- A door in the left skirt of a floor robot. Cleaners take it off by hand, without tools, to draw out the roller brush; 1,500 a year.
- Datum: centre of a slot in a galvanised steel plate behind the skirt, on the plate's outer face.
- Slot: 11 long, 2.2 high, in 2 mm sheet. The steel reaches 22 either side of it and 7 below.
- Skirt: its outer surface is 11 outside the datum, gently crowned at 3,000 mm radius, and the door must lie flush with it.
- Recess in the skirt: from 53.6 ahead to 67.6 behind, top 12.6 above, with 9.6 mm top corners. A ledge 4.6 wide runs round the inside, 3.1 deep. The bottom is open, and the skirt ends 43 below the datum.
- Knocks from trolleys and feet; dust; strong cleaners.

It has to match the skirt's curve and gloss, so it is moulded in PC-ABS, 3 mm thick, with 0.6 mm of gap around it. A kick lands on the steel and the ledge together, as the bosses meet the steel 0.1 mm before the door meets the ledge. The ledge backs only the top and the sides: 100 N in the middle of the open lower edge, on a span of 112 mm, bends it in by about 10 mm. The brief gives no force for a kick, so kicks there must be tried on the first mouldings.

No screw or latch is needed. A tongue 10 mm wide and 1.6 mm thick goes through the slot and carries the weight. Two magnets, 10 x 3 mm, sit 15 mm either side of it and hold the door to the steel.

The magnets sit near the top on purpose. Fingers pull at the open lower edge, 55 mm below the top edge on which the door tips, while the magnets are only 12 mm below it. The hand has a leverage of more than four.

Each magnet is glued in a pocket at the end of a 14 mm boss that bridges the gap to the steel. Behind the pocket the boss is hollow, 8.4 mm across, which leaves a wall of about 3 mm. That is as thick as the face it stands on, where 60%, or 1.8 mm, is the usual limit, so as drawn it will leave sink marks on the visible face. Before the mould is made, the boss must shrink to 12.4 mm and the hollow grow to 9.4 mm: that leaves 1.8 mm at the root and 1.1 mm round the magnet. Bosses and tongue have draft and point the same way, so the mould opens without slides.

The model, in FreeCAD:

```python
"""Hatch, in its place on the robot: x points outward to the robot's left, y to the rear, z up.

The origin is on the floor under the middle of the robot; the brief's datum lies at (191, -53, 79).
"""

import math

import FreeCAD as App
import Part
from FreeCAD import Vector

SKIN = [(30, 207, -263, 285), (330, 201.5, -253, 282), (580, 195.5, -233, 278)]  # height, half width, nose, tail
CORNER_R, NOSE_R, SIDE_R, TAIL_R, WIDEST_Y = 95, 900, 3000, 2000, 15
WALL = 3
DRAFT = 1
UNDER = 3.3  # the skirt's outer face lies this far inside SKIN
SKIRT_Z = 36
HATCH_Y, HATCH_TOP = (-106, 14), 91
HATCH_KEY = (-53, 79)
HATCH_MAGNETS = [(HATCH_KEY[0] + y, HATCH_KEY[1]) for y in (-15, 15)]
KEEPER_X = 191


def corner_centre(half, end, end_r):
    """Centre of the corner arc that touches both the crowned side and the crowned end."""
    way = 1 if end > 0 else -1
    a, b = Vector(half - SIDE_R, WIDEST_Y, 0), Vector(0, end - way * end_r, 0)
    ra, rb, span = SIDE_R - CORNER_R, end_r - CORNER_R, (b - a).Length
    run, u = (ra**2 - rb**2 + span**2) / (2 * span), (b - a).normalize()
    return a + u * run + Vector(-u.y, u.x, 0) * (way * math.sqrt(ra**2 - run**2)), a, b


def radius_arc(p, q, r):
    """The short arc from p to q, bulging to the right of the way from p to q."""
    chord = q - p
    rise = r - math.sqrt(r**2 - (chord.Length / 2) ** 2)
    out = Vector(chord.y, -chord.x, 0).normalize()
    return Part.Arc(p, (p + q) * 0.5 + out * rise, q).toShape()


def plan(z, half, nose, tail, inset):
    """The robot's outline from above: four crowned sides and four round corners."""
    front, side, nose_centre = corner_centre(half, nose, NOSE_R)
    rear, _, tail_centre = corner_centre(half, tail, TAIL_R)
    touches = [(front, nose_centre), (front, side), (rear, side), (rear, tail_centre)]
    points = [p + (p - c).normalize() * (CORNER_R - inset) + Vector(0, 0, z) for p, c in touches]
    points += [Vector(-p.x, p.y, p.z) for p in points[::-1]]
    radii = [CORNER_R, SIDE_R, CORNER_R, TAIL_R, CORNER_R, SIDE_R, CORNER_R, NOSE_R]
    return Part.Wire([radius_arc(p, q, r - inset) for p, q, r in zip(points, points[1:] + points[:1], radii)])


def skin(inset):
    sections = [plan(z, half, nose, tail, inset) for z, half, nose, tail in SKIN]
    return Part.makeLoft(sections, True, False, False, 8)


def discs(x, centres, d, height, taper):
    """Round pads along +x; a positive taper narrows them."""
    end_r = d / 2 - height * math.tan(math.radians(taper))
    return [Part.makeCone(d / 2, end_r, height, Vector(x, y, z), Vector(1, 0, 0)) for y, z in centres]


def rectangle(x, centre, w, h):
    """A rectangle in (y, z), facing +x."""
    y, z = centre
    corners = [(-w / 2, -h / 2), (w / 2, -h / 2), (w / 2, h / 2), (-w / 2, h / 2), (-w / 2, -h / 2)]
    return Part.makePolygon([Vector(x, y + v, z + t) for v, t in corners])


def pad(x, centre, w, h, height, taper):
    """A rectangular pad along +x; a positive taper narrows it."""
    grow = -2 * height * math.tan(math.radians(taper))
    ends = [rectangle(x, centre, w, h), rectangle(x + height, centre, w + grow, h + grow)]
    return Part.makeLoft(ends, True, True)


block = Part.makeBox(40, HATCH_Y[1] - HATCH_Y[0], HATCH_TOP - SKIRT_Z, Vector(180, HATCH_Y[0], SKIRT_Z))
top_corners = [e for e in block.Edges if e.BoundBox.XLength > 30 and e.CenterOfMass.z > HATCH_TOP - 1]
block = block.makeFillet(9, top_corners)

hatch = skin(UNDER).common(block).cut(skin(UNDER + WALL))
hatch = hatch.multiFuse(discs(KEEPER_X, HATCH_MAGNETS, 14, 9.5, -DRAFT))
for pocket in discs(KEEPER_X, HATCH_MAGNETS, 10.2, 3, DRAFT) + discs(KEEPER_X, HATCH_MAGNETS, 8.4, 8, DRAFT):
    hatch = hatch.cut(pocket)
hatch = hatch.fuse(pad(KEEPER_X - 4, HATCH_KEY, 10, 1.6, 13.5, -0.6))

result = hatch.removeSplitter()
Part.show(result)
```
